Heights here start at the top face of the lower ball bearing (8 x 22 x 7) of a vacuum pump's 60,000 rpm rotor; this part joins rotor, motor magnet and that bearing, which must slide on by hand and is clamped from below by a nut with an 8 mm pilot bore, 4 mm deep, and an M6 thread. A balance collar 23 mm long and a magnet 26 mm long, both of 10.04 mm bore, are bonded on with the magnet's top at 57; a backup bearing of 17 mm bore at 69.5 to 74.5 must catch the part after 0.2 mm, and a fixed tube, bore 17.6 mm, ending at 101.5, after a drop of 0.5 mm. At 108, inside a 31 mm bore, a 2 mm plate (bore 12.00) and a 6 mm rotor web (bore 11.98 H6) are held by eight M3 screws on 23 mm; it carries 50 N of thrust, and 1,500 are made a year.

The backup bearing may grab this surface at full speed, so it has to be hard, and it stays bare in a pump that is opened to air now and then, so it should not rust. Stainless 420 does both: it is turned, induction-hardened and ground.

The journal is 7.996 mm, which lets the bearing slide on by hand; the nut does the clamping against a 10 mm shoulder. Just below, a 7.98 mm length centres the nut, and a relief ends the M6 thread.

The 10 mm length takes collar and magnet, with 0.04 mm for adhesive, and its step at 57 mm locates the magnet. Above it the shaft is 16.6 mm, which gives 0.2 mm to the backup bearing. A 30 mm flange, 6 mm thick, has its underside at 102 mm, so it lands on the tube after 0.5 mm. The flange carries the eight threads, and a 12.04 mm h5 pilot, 10 mm long, centres plate and rotor.

The model, in OpenSCAD:

```openscad
// Shaft.

$fn = 96;
eps = 0.01;

M3 = 3;
M6 = 6;
SLIDE = 0.004;
CLOSE = 0.02;
PRESS = 0.04;
ROTOR_Z = 101.5;
ROTOR_BOLTS = [23, 8];  // circle diameter, count
WEB_Z = 61.5;
PILOT_D = 12;
SLEEVE_FLOOR = 2;
BEARING_BORE = 8;
BEARING_W = 7;
BEARING_Z = 46;
JOURNAL_D = BEARING_BORE - SLIDE;  // the bearing slides on by hand and its nut clamps it, so that fitting never lifts the rotor
SHAFT_Z = BEARING_Z + BEARING_W;
JOURNAL_L = 6.5;
NUT_PILOT_Z = 10;
SHAFT_END = 20;
SHAFT_RELIEF = [4.6, 2];  // diameter, width
MAGNET_SEAT_D = 10;
MAGNET_SEAT_L = 57;
SHAFT_D = 16.6;
SHAFT_FLANGE_D = 30;
SHAFT_FLANGE_T = 6;
SHAFT_ROOT = 0.5;
PILOT_L = 10;
SHAFT_FACE = ROTOR_Z + WEB_Z - SLEEVE_FLOOR - SHAFT_Z;

SHAFT = [
    [0, -SHAFT_END],
    [M6, -SHAFT_END, 0.7],
    [M6, -NUT_PILOT_Z - SHAFT_RELIEF[1]],
    [SHAFT_RELIEF[0], -NUT_PILOT_Z - SHAFT_RELIEF[1]],
    [SHAFT_RELIEF[0], -NUT_PILOT_Z],
    [BEARING_BORE - CLOSE, -NUT_PILOT_Z, 0.3],
    [BEARING_BORE - CLOSE, -JOURNAL_L],
    [JOURNAL_D, -JOURNAL_L],
    [JOURNAL_D, 0],
    [MAGNET_SEAT_D, 0],
    [MAGNET_SEAT_D, MAGNET_SEAT_L],
    [SHAFT_D, MAGNET_SEAT_L, 0.5],
    [SHAFT_D, SHAFT_FACE - SHAFT_FLANGE_T, SHAFT_ROOT],
    [SHAFT_FLANGE_D, SHAFT_FACE - SHAFT_FLANGE_T, 0.3],
    [SHAFT_FLANGE_D, SHAFT_FACE, 0.5],
    [PILOT_D + PRESS, SHAFT_FACE],
    [PILOT_D + PRESS, SHAFT_FACE + PILOT_L, 0.5],
    [0, SHAFT_FACE + PILOT_L]
];

function radial(p) = [p[0] / 2, p[1]];

// The point at a distance from p towards q.
function along(p, q, distance) = p + (q - p) * distance / norm(q - p);

// A turned piece as [diameter, z]: along the bottom, up the outside, down the bore. A third number is a chamfer.
function section(points) = let (n = len(points)) [
    for (k = [0 : n - 1])
        let (p = points[k])
        each len(p) < 3
            ? [radial(p)]
            : [for (q = [points[(k + n - 1) % n], points[(k + 1) % n]])
                along(radial(p), radial(q), p[2])]
];

module revolved(points) {
    rotate_extrude()
        polygon(section(points));
}

difference() {
    revolved(SHAFT);
    for (k = [0 : ROTOR_BOLTS[1] - 1])
        rotate([0, 0, 360 * k / ROTOR_BOLTS[1]])
            translate([ROTOR_BOLTS[0] / 2, 0, SHAFT_FACE - SHAFT_FLANGE_T - eps])
                cylinder(d = M3, h = SHAFT_FLANGE_T + 2 * eps);
}
```
